This piece carries the battery on top of a camera drone. It rests on six 5 mm posts with M2.5 threads. From its centre, with x across the drone, they stand at (±39, ±21.5) and (±66, 0) mm.

The usual battery is 130 x 45 x 35 mm, weighs 0.5 kg and lies fore and aft. Some customers use packs up to 70 mm wide. They hold them with 20 mm hook-and-loop straps that must pass down close beside the pack. A hard landing is 3 g, so 15 N from the battery. Loose electronics sit right underneath, so the piece mustn't conduct. Keep it light and cheap; it flies outdoors, -10 to 50 °C. 2,000 a year.

A flat sheet does this job. Phenolic laminate is light and cheap and insulates, and routing cuts the outline, slots and holes in one go. It is 148 x 58 mm, enough to reach round all six posts; the battery overhangs front and back.

The six strap slots run fore and aft and are 33 mm long, so a 20 mm strap passes easily. The pair at x = ±24 runs partly under a 45 mm pack and leaves 5 mm beside it for the strap. The pair at ±40.5 lies beside a 70 mm pack. Both packs lie between the screw heads at x = ±39. A third pair is at ±56.5. The slots are 10 mm wide near their ends and 7 mm at the waist.

At 1.6 mm thick, 15 N in the middle of the 78 mm between posts gives 293 N mm over 21.8 mm³, or 13 MPa. The laminate takes 50. The post holes are 2.7 mm.

The model, in CadQuery:

```python
"""Deck."""

import cadquery as cq

M25_CLEAR = 2.7
SHEET = 1.6
PLATE_CORNER = 2
POSTS = [(x, y) for x in (-39, 39) for y in (-21.5, 21.5)] + [(-66, 0), (66, 0)]
DECK_OUTLINE = [(71, 9), (74, 13), (74, 25), (70, 29), (55, 29), (50, 25.5), (35, 25.5), (31, 29), (17, 29), (12, 25.5)]
DECK_SLOT = [(3.5, 5), (5, 8), (5, 14), (2.5, 16.5)]
DECK_SLOT_X = (24, 40.5, 56.5)
BOTH = (1, -1)


def all_round(quarter):
    """The corners of a figure that is symmetric about both axes, from those of its first quarter."""
    half = quarter + [(-x, y) for x, y in reversed(quarter)]
    return half + [(-x, -y) for x, y in half]


def rounded(corners, radius):
    return cq.Workplane("XY").polyline(corners).close().extrude(SHEET).edges("|Z").fillet(radius)


deck = rounded(all_round(DECK_OUTLINE), PLATE_CORNER)
slot = rounded(all_round(DECK_SLOT), PLATE_CORNER)
for x in DECK_SLOT_X:
    for side in BOTH:
        deck = deck.cut(slot.translate((side * x, 0, 0)))
deck = deck.faces(">Z").workplane(origin=(0, 0, SHEET)).pushPoints(POSTS).hole(M25_CLEAR)

result = deck
```
